- Lid for a short cable duct on the floor plate of a machine; it must come off so that cables can be laid in from above.
- The duct is an open channel of 1.5 mm sheet: 60 mm wide outside, 57 mm inside, 58 mm high and 146 mm long.
- Each side wall has two 4 mm holes, 11 mm below the top edge, at −32 and +61 mm from the middle of the length.
- The top must end flush with the side walls, and nothing may reach lower than 25 mm below it, to leave the cables room.
- Load: a hand leaning on it. Dry lab, in view beside painted sheet.
- 150 a year.

A cover that drops between the walls ends flush and hides its own edges. It is a shallow channel of 1.5 mm DC01, laser cut, with two 90° folds, powder coated like the sheet around it.

The web is 56 mm wide, 1 mm less than the duct's inside. Four coats of paint add about 0.3 mm, so a web of the full 57 mm would be that much too wide for the duct, and thick paint or the tolerances of the folds can add to it. It would have to be forced between the walls, would scrape their paint and would be hard to lift out. At 56 mm, about 0.7 mm is left after painting, which the screws draw closed, so that the cover doesn't rattle.

The flanges are 18 mm deep, clear of the 25 mm limit. Each has two 2.3 mm pilot holes, 11 mm below the top, behind the holes in the duct. Sheet-metal screws of 2.9 mm pass through the duct's walls and cut their own threads in the flanges, so no nuts are needed inside among the cables.

CAD program (CadQuery, mm):

```python
"""Duct cover, drawn upside down: its top is z = 0 and the flanges rise from there. y runs along the duct; turn the cover over about y to fit it."""

import cadquery as cq

SHEET, BEND_R = 1.5, 1.5
TAPPING_PILOT = 2.3
DUCT_W = 60
COVER_PLAY = 1  # between the duct's bare walls; four coats of paint take about 0.3 of it
DUCT_L = 146
DUCT_LAP = 18
DUCT_SCREWS = (-32, 61)
DUCT_DROP = 11

width = DUCT_W - 2 * SHEET - COVER_PLAY

inside = (
    cq.Workplane("XY", origin=(0, 0, SHEET))
    .box(width - 2 * SHEET, DUCT_L, DUCT_LAP - SHEET, centered=(True, True, False))
    .edges("|Y and <Z")
    .fillet(BEND_R)
)

screw_holes = (
    cq.Workplane("YZ")
    .pushPoints([(y, DUCT_DROP) for y in DUCT_SCREWS])
    .circle(TAPPING_PILOT / 2)
    .extrude(width, both=True)
)

result = (
    cq.Workplane("XY")
    .box(width, DUCT_L, DUCT_LAP, centered=(True, True, False))
    .edges("|Y and <Z")
    .fillet(BEND_R + SHEET)
    .cut(inside)
    .cut(screw_holes)
)
```
